We need 2,000 bodies a year for a robot joint that gives 123 N m, and sees 390 N m in a stop without power. Along the joint's axis, from its datum plane, the body holds an 85 mm gear ring seated at +9 mm by twelve M4 screws on 75 mm, a 47 × 7 mm bearing from −4.5 to +2.5 mm, a 76 mm stator from −31.5 to −10.5 mm, and a rear cover at −38 mm with three M3 screws and three M3 standoffs on 83 mm. It slides into a 114 mm bore that ends at −62 mm and is held there by eight M5 screws on 103 mm, or in other arms by eight radial M5 screws at −53 mm; it must seal in that bore to IP65, lead the motor's heat into it, and stop a lug that sweeps from +3 to +10 mm.

The M4 screws also clamp the inner ring of the main bearing, whose first 2.5 mm sit in the same 85 mm bore of the body as the gear ring. A 45 mm shaft seal sits at +4 mm, and the steel case of a lip seal is pressed on a 96 mm nose from +9.9 mm. A light strip lies in a groove from −1.5 to +2.7 mm; its leads pass the O-ring through a 3 mm hole, which is filled with resin to keep water out. A 4 mm dowel on the 103 mm circle clocks the body, and a key must reach the set screw of the motor's encoder ring at −58 mm.

Every seat is round and shares one axis, so this is a turned part. 6061-T6 conducts the stator's heat well and machines quickly.

Two registers of 113.9 mm guide the body in the bore. Between them it narrows to 81 mm, which leaves 2.5 mm of wall round most of the bonded stator. The rear collar is 12.5 mm long and has both sets of M5 threads, axial and radial, so one housing suits either mounting.

The gear ring's M4 threads are 8 mm deep. At 6.5 kN a screw and a friction of 0.15, they hold 12 × 6.5 × 0.15 × 37.5 = 439 N m, above the 390 N m of a stop.

The front register has an O-ring groove. Ahead of it, the shoulder is milled away except for one stop lug, whose flanks lean by 30°.

CAD program (build123d, mm):

```python
"""Drive housing 25."""

import functools
import math
from types import SimpleNamespace as Sizes
from build123d import *

GAP = 2.5  # a link ends this far from the middle of its light ring
BIG = Sizes(r=62, seam=70, row=53, bore=114, depth=62, hole=92, pcd=103, screw=5, wall=6.2)
SMALL = Sizes(r=50, seam=62, row=50, bore=92, depth=55, hole=74, pcd=82, screw=4, wall=5.2)
SEAT_SCREWS = 8
SEAT_CLOCK = 22.5  # the axial screws stand between the radial ones
SEAT_PIN, SEAT_PIN_L, SEAT_PIN_WAY = 4, 10, 33.75  # one dowel clocks each end of a drive in its link
LEAD_IN = 0.5
PITCH = {2.5: 0.45, 3: 0.5, 4: 0.7, 5: 0.8, 6: 1, 8: 1.25}
REARS = {
    "large": Sizes(seat=BIG, front=("6807", 35, 47, 7, 29), rear=("6807", 35, 47, 7, 29), tail=("6704", 20, 27, 4, 6), cover_z=-38,
                   tube_bore=17, brake=(68, 60, 1.6, 205), screw=(3, 83), board=90, plug_r=31, lug=14, phase=("AWG16", 9.3)),
    "small": Sizes(seat=SMALL, front=("6806", 30, 42, 7, 25), rear=("6805", 25, 37, 7, 21), tail=("6702", 15, 21, 4, 4), cover_z=-30,
                   tube_bore=13, brake=(54, 47, 0.8, 130), screw=(2.5, 65.5), board=72, plug_r=27, lug=7, phase=("AWG20", 5.8)),
}
DRIVES = {
    25: Sizes(rear="large", ratio=120, gear=(0.68, 140, 217), peak=123, pitch_d=63.5, spline=(85, 10, 75, 4), main=(66, 89, 106, 22, 98, 4), rollers=(4, 12),
              hub=(40, 30, 5), pin=(4, 24, 34), flexure=(49, 8, 88, 4), rim_pin=20, cam=(45.2, 30, 3, 12), motor=(76, 21, 44, 56, 5, 1.75, 2500), drag=0.1,
              shaft_bore=23.5, bearing_z=-4.5, tie_z=73, web=9, lug_d=113.5, alloy="7075-T6", grams=(164, 53, 174, 637, 215, 141, 149)),
    20: Sizes(rear="small", ratio=120, gear=(0.68, 64, 113), peak=64, pitch_d=50.8, spline=(70, 7.5, 62, 3), main=(54, 74, 86, 18, 79, 3), rollers=(3.5, 11),
              hub=(32, 24, 4), pin=(3, 20, 27), flexure=(44, 5, 71, 4), rim_pin=14, cam=(35.6, 25, 3, 12), motor=(60, 18, 33, 43, 4.5, 0.86, 2900), drag=0.08,
              shaft_bore=18.5, bearing_z=0, tie_z=66, web=9, lug_d=91.5, alloy="7075-T6", grams=(78, 34, 96, 376, 122, 83, 81)),
    17: Sizes(rear="small", ratio=80, gear=(0.75, 27, 43), peak=39, pitch_d=43.2, spline=(60, 6.5, 54, 3), main=(46, 66, 80, 17, 74, 3), rollers=(3.5, 11),
              hub=(32, 24, 4), pin=(3, 20, 27), flexure=(39, 5, 66, 3.2), rim_pin=20, cam=(30.3, 23.5, 6.5, 16), motor=(50, 14, 28, 36, 3.5, 0.42, 3800), drag=0.08,
              shaft_bore=17, bearing_z=-3, tie_z=58, web=5, lug_d=86.5, alloy="6061-T6", grams=(58, 26, 60, 330, 66, 40, 44)),
}
FIT = 0.03
SLIP = 0.1
BOND = 0.05
TIGHT, PIN_TIGHT = 0.015, 0.02  # interference: a bearing's ring against its shoulder (m5, N6), and a dowel
CORD, SQUEEZE, GROOVE_W = 1.5, 0.2, 2  # O-rings, which fill three quarters of their grooves
HOUSING_SEAL = -4.5
SPLINE_SCREWS = 12
SPLINE_SCREW_L = {3: 25, 4: 30}
LUG_TOP, LUG_R, LUG_PLAY, LUG_LEAN = 9.9, 3.2, 0.4, 30
LUG_FLARE = (LUG_TOP + LUG_PLAY - GAP) / 2 * math.tan(math.radians(LUG_LEAN))  # each flank stands so much further out at the root than at half the height
NOSE_TOP, MAIN_PILOT = LUG_TOP + 5.8, 2.5  # one bore of the housing centres the circular spline and so much of the main bearing
STRIP_LOW = -1.5
STRIP_ROOM = 2.7
NOTCH_D = 6
WALL, COLLAR, REGISTER = 2.5, 4, -6.5
COVER_RIM = 3
COVER_T = 5
BRAKE_T = 12
REAR_POST, FRONT_POST = (20, 8), (6, 4)  # standoffs: length and stud
MOTOR_RING_T = 4
SET_WAY = 180
READ_GAP = 1.3
TUBE_STOP = 0.7
LIGHT_WAY = 330
SPREADER_T = 3
BOARD_T = 1.6


def polar(r, angle, z=None):
    x, y = r * math.cos(math.radians(angle)), r * math.sin(math.radians(angle))
    return (x, y) if z is None else (x, y, z)


def bolt_circle(pcd, count, start=0):
    return [polar(pcd / 2, start + 360 * k / count) for k in range(count)]


def chamfered(corners):
    """The (radius, z) points at each corner of a turned outline, given as (diameter, z) or (diameter, z, chamfer)."""
    spots = [Vector(corner[0] / 2, corner[1]) for corner in corners]
    points = []
    for k, (corner, spot) in enumerate(zip(corners, spots)):
        ends = [spot + (spots[j % len(spots)] - spot).normalized() * corner[2] for j in (k - 1, k + 1)] if len(corner) > 2 else [spot]
        points.append([(p.X, p.Y) for p in ends])
    return points


def half_section(corners):
    """The sketch that is revolved about Z to give a turned outline."""
    with BuildSketch(Plane.XZ, mode=Mode.PRIVATE) as section:
        Polygon(*[point for corner in chamfered(corners) for point in corner], align=None)
    return section.sketch


def ring_section(inside, outside, low, high):
    return half_section([(inside, low), (outside, low), (outside, high), (inside, high)])


def groove_d(bore):
    """The bottom of the groove for an O-ring that seals in that bore."""
    return bore - 2 * (1 - SQUEEZE) * CORD


def groove_section(bore, z):
    return ring_section(groove_d(bore), bore, z - GROOVE_W / 2, z + GROOVE_W / 2)


def rods(spots, d, start, end, at=Location()):
    """Round bodies along Z, which are added as pins or taken away as holes."""
    return [at * Solid.make_cylinder(d / 2, abs(end - start), Plane((x, y, min(start, end)))) for x, y in spots]


def tap_drill_depth(d, length):
    """How deep the drill goes for a blind thread of that length."""
    return length + 3.5 * PITCH[d]


def tapped(spots, d, face, length, at=Location()):
    """Blind tapped holes along Z from a face; a negative length goes down."""
    way = math.copysign(1, length)
    drilled, core = way * tap_drill_depth(d, abs(length)), d - PITCH[d]
    outline = [(0, 0), (d, 0), (d, length), (core, length), (core, drilled), (0, drilled + way * core * 0.18)]
    hole = Solid.revolve(half_section(outline).face(), 360, Axis.Z)
    return [at * Pos(x, y, face) * hole for x, y in spots]


def radial_places(r, z, count=SEAT_SCREWS, start=0):
    """Places round Z that look outward."""
    return [Rot(Z=start + 360 * k / count) * Pos(r, 0, z) * Rot(Y=90) for k in range(count)]


def seat_spots(seat):
    return bolt_circle(seat.pcd, SEAT_SCREWS, SEAT_CLOCK)


@functools.cache
def rear_sizes(name):
    """A barrel size's own sizes, and the heights that follow from them."""
    r = REARS[name]
    back, board_z = r.cover_z - COVER_T, r.cover_z - COVER_RIM - REAR_POST[0] - SPREADER_T
    ring_z = back - BRAKE_T - 1
    return Sizes(**vars(r), name=name, cover_back=back, rear_z=back + 2, ring_z=ring_z, shaft_end=ring_z - MOTOR_RING_T, set_screw_z=ring_z - MOTOR_RING_T / 2, board_z=board_z,
                 tube_end=board_z + READ_GAP + TUBE_STOP, strip_d=r.seat.bore - 3, notch_r=r.seat.bore / 2 - 3, way_r=r.seat.bore / 2 - 4, light_r=r.seat.hole / 2 - 2)


@functools.cache
def drive_sizes(size):
    """A drive's own sizes, and what follows from them. It is rated at what the motor, less its drag, gives through the gear, within the limits of gear and controller."""
    g = DRIVES[size]
    r, main_top = rear_sizes(g.rear), g.flexure[0] - g.flexure[1]
    face, stack_top = main_top - g.main[3] - g.spline[1], g.bearing_z - 1 - g.motor[4]
    return Sizes(**{**vars(g), **vars(r)}, size=size, rated=min(math.floor((g.motor[5] - g.drag) * g.ratio * g.gear[0]), g.gear[1], g.peak), main_top=main_top, face=face,
                 inner_top=face + g.spline[1] + g.rollers[1], nose=g.main[2] - 10, stack_top=stack_top, stack_low=stack_top - g.motor[1], collar_top=COLLAR - r.seat.row - 0.5,
                 flange_t=2 * g.hub[2] - 1, pin_z=g.flexure[0] + FRONT_POST[0] + BOARD_T + 0.4 - g.pin[1])


def spline_spots(s):
    return bolt_circle(s.spline[2], SPLINE_SCREWS, 180 / SPLINE_SCREWS)


def spline_thread(s):
    """How far the circular spline's screws reach into the housing."""
    return SPLINE_SCREW_L[s.spline[3]] - s.spline[1] - s.rollers[1]


def seat_pin_spot(seat):
    return polar(seat.pcd / 2, SEAT_PIN_WAY)


def radial_threads(seat, z, bore):
    return [rod for place in radial_places(seat.bore / 2, z) for rod in rods([(0, 0)], seat.screw, 1, (bore - seat.bore) / 2 - 0.5, place)]


def housing_outline(s):
    seat, lip, fit = s.seat, s.face + s.spline[1] + MAIN_PILOT, s.seat.bore - SLIP
    bore, outside, width = s.front[1:4]
    waist, web, sleeve = s.motor[0] + 2 * WALL, s.cover_z + s.web, seat.pcd - seat.screw - 0.4
    return [(s.spline[0] + 3, lip, 0.3), (s.spline[0] + 3, NOSE_TOP), (s.nose, NOSE_TOP, LEAD_IN), (s.nose, LUG_TOP), (s.lug_d, LUG_TOP), (s.lug_d, GAP),
            (fit, GAP), (fit, REGISTER), (waist, REGISTER), (waist, web), (sleeve, web), (sleeve, s.collar_top), (fit, s.collar_top), (fit, -seat.depth, LEAD_IN),
            (seat.hole, -seat.depth, LEAD_IN), (seat.hole, s.cover_z), (s.motor[0] + BOND, s.cover_z, 0.3), (s.motor[0] + BOND, s.stack_top),
            (s.motor[0] - 2, s.stack_top), (s.motor[0] - 2, s.bearing_z), (outside - TIGHT, s.bearing_z, LEAD_IN), (outside - TIGHT, s.bearing_z + width),
            (outside - 4, s.bearing_z + width), (outside - 4, s.face - 5), (bore + 10, s.face - 5), (bore + 10, s.face, LEAD_IN),
            (s.spline[0] + FIT, s.face), (s.spline[0] + FIT, lip, LEAD_IN)]


def housing_flanks(s):
    """The flanks of a housing's stop lug, each as its angle and the side that it looks to. At half their height they are radial, so that two lugs meet face to face."""
    return [(180 + side * s.lug / 2, side) for side in (-1, 1)]


def beside_flank(flank, r, aside=LUG_FLARE):
    """A point so far off a flank's radial line; by default, at its root."""
    angle, side = flank
    return tuple(Vector(r, side * aside).rotate(Axis.Z, angle))[:2]


def lug_root(s, flanks):
    """A stop lug seen along the axis."""
    (first, last), inner, outer = flanks, s.nose / 2, s.seat.r + 10
    return [beside_flank(first, inner), beside_flank(first, outer), polar(outer, (first[0] + last[0]) / 2), beside_flank(last, outer), beside_flank(last, inner)]


def lug_leans(flanks, end_r, opens, rises):
    """What is milled from a stop lug so that its flanks lean: notches with round corners at end_r, which open outward (1) or inward (-1). A housing's lug rises (1), a ring's hangs (-1)."""
    lean, height, cuts = math.radians(LUG_LEAN), LUG_TOP + LUG_PLAY - GAP, []
    root = Plane.XY.offset(GAP if rises > 0 else GAP + height)
    for angle, side in flanks:
        with BuildPart(mode=Mode.PRIVATE) as cut:
            for middle, slant, mode in ((LUG_R + 2 * LUG_FLARE, lean, Mode.ADD), (LUG_R, 0, Mode.INTERSECT)):
                with BuildSketch(root), Locations((end_r + 5 * opens, side * middle)):
                    RectangleRounded(10 + 2 * LUG_R, 2 * (LUG_R + LUG_FLARE), LUG_R)
                extrude(amount=height / math.cos(slant), dir=(0, -side * math.sin(slant), rises * math.cos(slant)), mode=mode)
        cuts.append(cut.part.rotate(Axis.Z, angle))
    return cuts


def lug_track(s):
    """What is milled from the housing's shoulder, so that the stop lug stays."""
    with BuildSketch(mode=Mode.PRIVATE) as track:
        Circle(s.seat.r + 2)
        Circle(s.nose / 2 + 1.5, mode=Mode.SUBTRACT)
        Polygon(*lug_root(s, housing_flanks(s)), align=None, mode=Mode.SUBTRACT)
        fillet(track.vertices().sort_by_distance((-s.nose / 2, 0))[:2], LUG_R)
    return track.sketch


def key_holes(s):
    """The set screw of the motor's encoder ring and its key go in through a radial thread or, where none lies in its plane, a hole of their own."""
    return radial_places(s.seat.bore / 2, s.set_screw_z, 1, SET_WAY) if s.set_screw_z != -s.seat.row else []


size = 25

s = drive_sizes(size)
with BuildPart() as part:
    revolve(half_section(housing_outline(s)), Axis.Z)
    for groove in (ring_section(s.strip_d, s.seat.bore, STRIP_LOW, STRIP_ROOM), groove_section(s.seat.bore, HOUSING_SEAL)):
        revolve(groove, Axis.Z, mode=Mode.SUBTRACT)
    extrude(Pos(0, 0, GAP) * lug_track(s), LUG_TOP - GAP, mode=Mode.SUBTRACT)
    add(lug_leans(housing_flanks(s), s.main[2] / 2, opens=1, rises=1), mode=Mode.SUBTRACT)
    add(tapped(spline_spots(s), s.spline[3], s.face, -spline_thread(s)), mode=Mode.SUBTRACT)
    add(rods(seat_spots(s.seat), s.seat.screw, -s.seat.depth, s.collar_top), mode=Mode.SUBTRACT)
    add(radial_threads(s.seat, -s.seat.row, s.seat.hole) + [rod for place in key_holes(s) for rod in rods([(0, 0)], 3, 1, -12, place)], mode=Mode.SUBTRACT)
    add(rods([seat_pin_spot(s.seat)], SEAT_PIN - PIN_TIGHT, -s.seat.depth, SEAT_PIN_L / 2 - s.seat.depth), mode=Mode.SUBTRACT)
    add(tapped(bolt_circle(s.screw[1], 6), s.screw[0], s.cover_z, 6), mode=Mode.SUBTRACT)
    for radius, d, low, high in ((s.notch_r, NOTCH_D, STRIP_LOW, GAP), (s.way_r, 3, REGISTER, GAP), (s.light_r, 3, s.cover_z, s.cover_z + s.web)):
        add(rods([polar(radius, LIGHT_WAY)], d, low, high), mode=Mode.SUBTRACT)  # the light's leads pass inside the O-ring

result = part.part
```
